- Purpose: hold an upright servomotor above the base reducer of a robot arm.
- Datum: the reducer's output face, z = 0, on the motor axis.
- Below: recess Ø180, 6 deep, and four M12 threads on Ø215 at 45°.
- Above, at z = 189: the motor's flange, Ø250 over its corners, with a pilot Ø180 × 4 and four holes on Ø215. This height is set by the drive shaft.
- A drive shaft of up to Ø56 turns inside.
- The part is lowered through a Ø270 hole.
- The room inside connects with the reducer's oil room. It must be tight and hold at least 3 litres of air for the oil's expansion.
- Motor: 45 kg, 150 Nm peak.
- Quantity: 60 a year.

The stool is a tube with a centring step at each end, so it is turned from 6061-T6 tube. The load is small: 150 Nm and 45 kg. What matters is that both ends are concentric and parallel.

The outside is Ø250, equal to the motor's corners and clear of the Ø270 hole. The Ø164 bore leaves 54 mm round the drive shaft and encloses about 4 litres, less the shaft.

The lower end has a spigot of Ø179.94, 4 long. The upper end has a Ø180 recess, 6 deep, for the motor's pilot. Four Ø13.5 holes run right through the 189 mm, so the motor's own long M12 screws clamp both joints. Both end faces get flange sealant, in an unbroken ring inside the screw holes, as the bare metal joints and the spigot's play would let air and oil out. At the recess each hole keeps 10.75 mm of metal on both sides. The holes are drilled in a jig from both ends, which halves the depth over which the drill can wander.

The model, in CadQuery:

```python
"""Motor stool."""

import cadquery as cq

PLAY = 0.06
PILOT_DEPTH = 5
CLEARANCE = {4: 4.5, 5: 5.5, 6: 6.6, 8: 9, 10: 11, 12: 13.5, 16: 17.5, 20: 22}
# z = 0 is the seat of the reducer's case; the carrier's face is at top, the back at -sink
ELBOW_TOP, ELBOW_SINK = 62, 90
BIG_MOTOR_CORNER_D, BIG_MOTOR_PILOT_D = 250, 180
BIG_MOTOR_SCREW, BIG_MOTOR_HOLES_D = 12, 215
MOTOR_SHAFT, MOTOR_PILOT = 58, 4
CUP_FACE_Y = -262
A3_SEAT_Y = CUP_FACE_Y - PILOT_DEPTH + ELBOW_TOP
A3_PAD_Y = 92
SOCKET_DEPTH = 42
ELBOW_SHAFT_Y = A3_SEAT_Y + ELBOW_SINK - SOCKET_DEPTH + 2
DRIVE_LENGTH = A3_PAD_Y - 8 - ELBOW_SHAFT_Y
STOOL_H = DRIVE_LENGTH + 8 - MOTOR_SHAFT  # the drive shaft begins 58 below the datum and ends 8 below the motor's flange


def stool_profile():
    pilot, spigot, r = BIG_MOTOR_PILOT_D / 2, (BIG_MOTOR_PILOT_D - PLAY) / 2, BIG_MOTOR_CORNER_D / 2
    return [(pilot - 8, -MOTOR_PILOT), (spigot - 1, -MOTOR_PILOT), (spigot, 1 - MOTOR_PILOT), (spigot, 0), (r - 1, 0), (r, 1), (r, STOOL_H - 1), (r - 1, STOOL_H),
            (pilot + 1, STOOL_H), (pilot, STOOL_H - 1), (pilot, STOOL_H - 6), (pilot - 8, STOOL_H - 6)]


stool = (
    cq.Workplane("XZ")
    .polyline(stool_profile())
    .close()
    .revolve(360, (0, 0), (0, 1))
    .faces(">Z")
    .workplane(origin=(0, 0, STOOL_H))
    .polarArray(BIG_MOTOR_HOLES_D / 2, 45, 360, 4)
    .hole(CLEARANCE[BIG_MOTOR_SCREW])
)

result = stool
```
